In a vacuum circuit breaker's pole, 630 A must pass from a sliding copper stem to a fixed busbar. This part makes that link. The datum is the stem's axis, with y toward the rear, and the part's mid-height.

- The stem is 22 mm in diameter and slides 9 mm along its axis. A bought louvred contact band, 12 mm high, fits round it in a 23.5 mm seat.
- The pole's resin housing has an 8 mm web from y = −48 to −40, with a window 26.4 mm wide and 20.4 mm high. The part is bonded there.
- The busbar, 8 mm thick, bolts on in front of the web with one M10 × 30 bolt, whose captive washer takes up 2.5 mm of that length. The bolt must not squeeze resin.
- Inside the housing there are 44 mm free on each side of the axis.
- Dry SF6; short circuits of 20 kA.
- Yearly need: 2,400.

The bolt joint must stay tight for decades, so it may clamp copper only. A tongue 26 × 20 mm goes through the web's window and ends at y = −49.5, 1.5 mm proud of the resin. Behind it the block widens to 40 mm, and the shoulders bear on the web's rear face.

The block is ETP copper for its conductivity, milled from flat bar and silver plated for the contact band and the joint. Round the M10 thread the tongue keeps about 26 × 20 − 78 = 442 mm², or 1.4 A/mm² at 630 A.

The bore is 22.4 mm, so the stem touches the band and not the block. A groove 12 mm high and 23.5 mm across holds the band. The thread is 25 mm deep; the bolt uses 19.5 mm of it, and copper remains between the core hole and the bore. The rear corners are rounded to 16 mm.

The model, in CadQuery:

```python
"""Contact block. Takes the current off the moving stem; its tongue stands out of the cradle's web, so that the busbar's bolt clamps copper only."""

import math
import cadquery as cq

FLOAT = 0.2
STEM_D = 22
CRADLE_WEB = -48
TONGUE_FACE = CRADLE_WEB - 1.5
BLOCK_W = 40
BLOCK_T = 20
TONGUE_W = 26
BAND_D = STEM_D + 1.5
BAND_H = 12
CRADLE_WEB_T = 8

COARSE = {10: 1.5}
TAP_DRILL = {10: 8.5}


def tap(body, plane, size, depth):
    """Blind thread into the plane; the core hole goes two pitches further."""
    core = cq.Workplane(plane).circle(TAP_DRILL[size] / 2).extrude(-(depth + math.ceil(2 * COARSE[size])))
    thread = cq.Workplane(plane).circle(size / 2).extrude(-depth)
    return body.cut(core).cut(thread)


half = BLOCK_W / 2
tongue_plane = cq.Plane(origin=(0, TONGUE_FACE, 0), xDir=(1, 0, 0), normal=(0, -1, 0))

# Block with rounded corners around the stem
block = (
    cq.Workplane("XY")
    .center(0, (TONGUE_FACE + half) / 2)
    .rect(BLOCK_W, half - TONGUE_FACE)
    .extrude(BLOCK_T / 2, both=True)
    .edges("|Z and >Y")
    .fillet(16)
)
block = block.cut(cq.Workplane("XY").circle(STEM_D / 2 + FLOAT).extrude(BLOCK_T, both=True))

# Shoulders beside the tongue
shoulder = (BLOCK_W - TONGUE_W) / 2
shoulders = (
    cq.Workplane(tongue_plane)
    .rarray(TONGUE_W + shoulder, 1, 2, 1)
    .rect(shoulder, BLOCK_T)
    .extrude(-(CRADLE_WEB + CRADLE_WEB_T - TONGUE_FACE))
)
block = block.cut(shoulders)

# Groove for the contact band
block = block.cut(cq.Workplane("XY").circle(BAND_D / 2).extrude(BAND_H / 2, both=True))

# Thread for the busbar's bolt
block = tap(block, tongue_plane, 10, 25)

result = block
```
